In a servo motor, up to three leads of 1.5 mm diameter must pass lengthwise by a holding brake without touching its moving armature or its disc, which spins at 7000 rpm with a radius of 16.7 mm; each motor has three such runs, so 18,000 pieces are needed a year. Each piece lies in a notch of the brake magnet, 13.4 mm wide with its floor 17.85 mm from the shaft axis, inside a housing of 23.3 mm radius, and armature and disc lie between 27 and 38 mm behind its foot. It must hold a socket 10.7 mm wide, 3.8 thick and 7.5 long, whose back is 34.5 mm from the foot and whose sides have slots 0.5 deep and 1.2 wide, centred 1.75 from that back; in one of the three places the brake coil's two leads come in from the axis side, about 17 mm from the foot, and the surroundings reach 120 °C.

The piece is a channel with its floor toward the shaft and its open side toward the housing, so leads are simply laid in. It is moulded in PPS-GF40 for the heat, and it parts on its flat back without side cores.

The floor lies 18.0 mm from the axis and is 0.9 mm thick, 1.3 mm clear of the disc's rim. Side walls of 1.0 mm make it 12.7 mm wide, 0.35 clear of the magnet's notch on each side. Above the floor, 2.6 mm of depth takes the 1.5 mm leads.

The floor ends at 34.5 mm, where the socket takes over as the screen. The side walls run on for 6 mm as cheeks, and a small rib on each fits the socket's slots and sets its place for gluing.

A rounded hole of 6 x 8 mm, centred at 17 mm, admits the brake coil's leads. All three places share one mould, so every duct has it.

The part in CadQuery (millimetres):

```python
"""Lead duct."""

import cadquery as cq

DRAFT = 1.0
DUCT_FROM, DUCT_W, DUCT_H, DUCT_WALL, DUCT_FLOOR, DUCT_L = 18.0, 12.7, 3.5, 1.0, 0.9, 34.5
DUCT_HOLE_Z, DUCT_HOLE, CHEEK_L, CHEEK_RIB = 17.0, (6.0, 8.0), 6.0, (0.5, 1.2)
PLUG_W = DUCT_W - 2 * DUCT_WALL
PLUG_FLOOR = 3.5


def make_lead_duct():
    """A channel that walls its leads off from the armature and the disc. Two ribbed cheeks hold the socket; a hole in the floor lets the brake coil's leads in."""
    base = cq.Workplane("YZ", origin=(DUCT_FROM, 0, 0))
    walls = (
        base.pushPoints([(s * (DUCT_W - DUCT_WALL) / 2, (DUCT_L + CHEEK_L) / 2) for s in (1, -1)])
        .rect(DUCT_WALL, DUCT_L + CHEEK_L)
        .extrude(DUCT_H, taper=DRAFT)
    )
    ribs = (
        base.pushPoints([(s * PLUG_W / 2, DUCT_L + PLUG_FLOOR / 2) for s in (1, -1)])
        .rect(2 * CHEEK_RIB[0], CHEEK_RIB[1])
        .extrude(DUCT_H, taper=DRAFT)
    )
    floor = base.pushPoints([(0, DUCT_L / 2)]).rect(DUCT_W - DUCT_WALL, DUCT_L).extrude(DUCT_FLOOR)
    hole = (
        base.pushPoints([(0, DUCT_HOLE_Z)])
        .rect(*DUCT_HOLE)
        .extrude(DUCT_FLOOR)
        .edges("|X")
        .fillet(2)
    )
    duct = walls.union(ribs).union(floor.cut(hole))

    # the floor's long edges along the walls, and the rim of its hole
    top = DUCT_FROM + DUCT_FLOOR
    rim = cq.selectors.BoxSelector(
        (top - 0.01, -DUCT_W / 2, DUCT_HOLE_Z - DUCT_HOLE[1]),
        (top + 0.01, DUCT_W / 2, DUCT_HOLE_Z + DUCT_HOLE[1]),
    )
    return duct.edges(rim).fillet(DUCT_WALL / 3)


result = make_lead_duct()
```
